- Joins shafts end to end along the middle of a hollow robot arm: one piece between motor and drive shaft, one between drive shaft and wrist.
- All shaft ends are 20 mm splines to JIS D 2001, 14 teeth, module 1.25. The ends stand 2 mm apart. The drive shaft has 18 mm of spline at each end, the other shafts more. Its splines have fit d and are pressed into both couplings at the bench, which holds the three together; those of motor and wrist have fit b and slide in.
- Torque 20 N m, 60 at peak, both ways, at up to 3,000 rpm.
- The motor is withdrawn together with the drive shaft and both couplings. On the way they pass a tube whose wall comes within 18 mm of the shaft's axis.
- The motor-end coupling must stay on the motor when it is pulled out. The other joint is made blind, by pushing.
- Two to a robot, 3,000 a year.

The tube beside the shaft sets the outside: 32 mm diameter passes it with 2 mm to spare and leaves 6 mm of steel over the spline. A length of 60 mm gives each shaft about half.

The drive shaft's 18 mm of spline is the shortest. At 60 N m its flanks bear 60,000 / (9.3 × 14 × 1.1 × 18) = 23 MPa if all teeth share, which tempered 42CrMo4 takes easily.

Bright bar is bored and the spline broached right through, so either end fits any of the shafts. Both mouths have a funnel 4 mm deep and 4 mm long, which finds the shaft end in a blind joint. An M5 thread, 15 mm from one end, takes a set screw that presses on a spline tooth and keeps the piece on the motor.

The model, in build123d:

```python
"""Coupling."""

import math
from collections import namedtuple
from build123d import *

STOCK = 4  # machining stock on castings
LEAD = 0.5  # lead-in chamfer
PITCH = {3: 0.5, 4: 0.7, 5: 0.8, 6: 1, 8: 1.25, 10: 1.5, 12: 1.75, 16: 2, 18: 1.5, 20: 2.5, 22: 1.5, 30: 2}
SHAFT_D = 20
X, Y, Z = Vector(1, 0, 0), Vector(0, 1, 0), Vector(0, 0, 1)
HERE = Location()


def facing(origin, way, across=None):
    """A frame whose z points that way."""
    return Plane(origin, x_dir=across or (Y if abs(way.X) > 0.99 else X), z_dir=way).location


def up(at, z):
    return at * Pos(0, 0, z)


def way_of(at, local=Z):
    return (at * Pos(local)).position - at.position


def polar(radius, degrees):
    return radius * math.cos(math.radians(degrees)), radius * math.sin(math.radians(degrees))


CUT = Mode.SUBTRACT
Seat = namedtuple("Seat", "at d depth clear lead", defaults=(0, 2 * STOCK, 0))  # a round face or bore, kept clear so far above
Hole = namedtuple("Hole", "at d depth kind lead", defaults=("drill", 0))  # drill, tap, ream, bore, flat (a counterbore), or back (a face behind a bore)


def polygon(points):
    return Face(Wire.make_polygon(points))


def half_section(points):
    return polygon([(r, 0, z) for r, z in points])


def turn(points, at=HERE, mode=Mode.ADD):
    """Revolves an outline of (radius, z) about the frame's z."""
    revolve(at * half_section(points), Axis(at.position, way_of(at)), mode=mode)


def slab(face, z0, z1, at=HERE, mode=Mode.ADD, taper=0):
    extrude(up(at, z0) * face, abs(z1 - z0), dir=way_of(at) * math.copysign(1, z1 - z0), taper=taper, mode=mode)


def drill_depth(hole):
    return hole.depth + {"tap": 3 * PITCH.get(hole.d, 0), "ream": 3}.get(hole.kind, 0)


def drill_point(d):
    """Carbide drills have a 140 degree point; insert drills, over 25, leave a flat floor."""
    return d / 2 * math.tan(math.radians(20)) if d <= 25 else 0


def cut_outline(cut):
    r = cut.d / 2
    mouth = [(r, -cut.lead), (r + cut.lead + 0.2, 0.2), (r, 0.2)] if cut.lead else []
    if isinstance(cut, Seat):
        return [(0, -cut.depth), (r, -cut.depth), *mouth, (r, cut.clear), (0, cut.clear)]
    if cut.kind in ("flat", "bore", "back"):
        return [(0, -cut.depth), (r, -cut.depth), *mouth, (r, 1), (0, 1)]
    core, deep = r - {"tap": PITCH.get(cut.d, 0) / 2, "ream": 0.15}.get(cut.kind, 0), drill_depth(cut)
    step = [(core, -deep), (core, -cut.depth)] if core < r else []
    return [(0, -deep - drill_point(2 * core)), *step, (r, -cut.depth), *mouth, (r, 1), (0, 1)]


def machine(cuts):
    """Takes the seats out of the piece one by one, then each kind of hole."""
    tool = lambda cut: cut.at * Solid.revolve(half_section(cut_outline(cut)), 360, Axis.Z)
    for seat in (c for c in cuts if isinstance(c, Seat)):
        add(tool(seat), mode=CUT, clean=False)
    for kind in ("back", "flat", "bore", "drill", "tap", "ream"):
        if holes := [tool(c) for c in cuts if isinstance(c, Hole) and c.kind == kind]:
            add(holes, mode=CUT, clean=False)


Round = namedtuple("Round", "start outside inside clips keys cuts cones", defaults=((), (), (), (), {}))
SPLINE_MODULE = 1.25
SPLINE_ANGLE = 20
SPLINE_TEETH = {20: 14, 32: 24, 35: 26, 50: 38}
SPLINE_PLAY = {"hub": 0, "b": 0.03, "d": -0.01}
SPLINE_D, SPLINE_ROOT, SPLINE_BORE = ({shaft: shaft - modules * SPLINE_MODULE for shaft in SPLINE_TEETH} for modules in (0.2, 2.4, 2))
COUPLING_D = 32
COUPLING_L = 60
FUNNEL, SET_SCREW = (4, 4), (5, 6)  # the mouth of the bore, and the screw that keeps the piece on its motor


def stepped(start, steps, side, cones={}):
    """The (radius, z) line of a stepped outside (side 1) or bore (side -1), with its edges broken."""
    line, z = [], start
    for k, (d, end) in enumerate(steps):
        for j, at, way in ((k - 1, z, 1), (k + 1, end, -1)):
            rise = 2 * LEAD if not 0 <= j < len(steps) else (d - steps[j][0]) * side / 2 if steps[j][0] else 0
            deep, long = cones.get((d, at), (LEAD, LEAD))
            line += [(d / 2 - side * deep, at), (d / 2, at + way * long)][::way] if d and rise > 0.8 else [(d / 2, at)]
        z = end
    return line


def half_tooth(module, teeth, pressure_angle, backlash, r):
    """Half the angle of an involute tooth at that radius."""
    pitch = module * teeth / 2
    involute = lambda r: math.tan(a := math.acos(min(pitch * math.cos(math.radians(pressure_angle)) / r, 1))) - a
    return (math.pi * module / 2 - backlash) / (2 * pitch) + involute(pitch) - involute(r)


def toothed_outline(teeth, side):
    """Teeth all round, with one on +x; side is a flank of five radii, each with the tooth's half angle there."""
    edges = []
    for k in range(teeth):
        rise, fall, after = ([polar(r, 360 * j / teeth + sign * math.degrees(a)) for r, a in side] for j, sign in ((k, -1), (k, 1), (k + 1, -1)))
        edges += [Edge.make_three_point_arc(*rise[::2]), Edge.make_line(rise[-1], fall[-1]), Edge.make_three_point_arc(*fall[::-2]), Edge.make_line(fall[0], after[0])]
    return Face(Wire(edges))


def spline_thinning(shaft, fit):
    """How much thinner than half a pitch the shaft's tooth is: its fit, less the standard's profile shift."""
    return SPLINE_PLAY[fit] - (shaft - SPLINE_MODULE * (SPLINE_TEETH[shaft] + 0.4)) * math.tan(math.radians(SPLINE_ANGLE))


def spline_flank(shaft, fit):
    """A hub's reaches from its bore to the reference diameter, a shaft's from its root to its tip."""
    inner, outer = (SPLINE_BORE[shaft] - 0.1, shaft + 0.05) if fit == "hub" else (SPLINE_ROOT[shaft], SPLINE_D[shaft] + 0.1)
    radii = [(inner + (outer - inner) * k / 4) / 2 for k in range(5)]
    return [(r, half_tooth(SPLINE_MODULE, SPLINE_TEETH[shaft], SPLINE_ANGLE, spline_thinning(shaft, fit), r)) for r in radii]


def splined_bore(shaft, z0, z1, funnels={}):
    turn([(0, z0), *stepped(z0, [(SPLINE_BORE[shaft], z1)], -1, funnels), (0, z1)], mode=CUT)
    slab(toothed_outline(SPLINE_TEETH[shaft], spline_flank(shaft, "hub")), z0, z1, mode=CUT)


def set_screw_hole(radius, z):
    """Through a hub, onto the tooth on +x."""
    return Hole(facing((radius, 0, z), X), SET_SCREW[0], radius - 6, "tap")


COUPLING = Round(0, [(COUPLING_D, COUPLING_L)], [(SPLINE_BORE[SHAFT_D], COUPLING_L)], cuts=[set_screw_hole(COUPLING_D / 2, 15)],
                 cones={(SPLINE_BORE[SHAFT_D], z): FUNNEL for z in (0, COUPLING_L)})

with BuildPart() as part:
    turn([(0, 0), *stepped(0, COUPLING.outside, 1), (0, COUPLING_L)])
    splined_bore(SHAFT_D, 0, COUPLING_L, COUPLING.cones)
    machine(COUPLING.cuts)

result = part.part
```
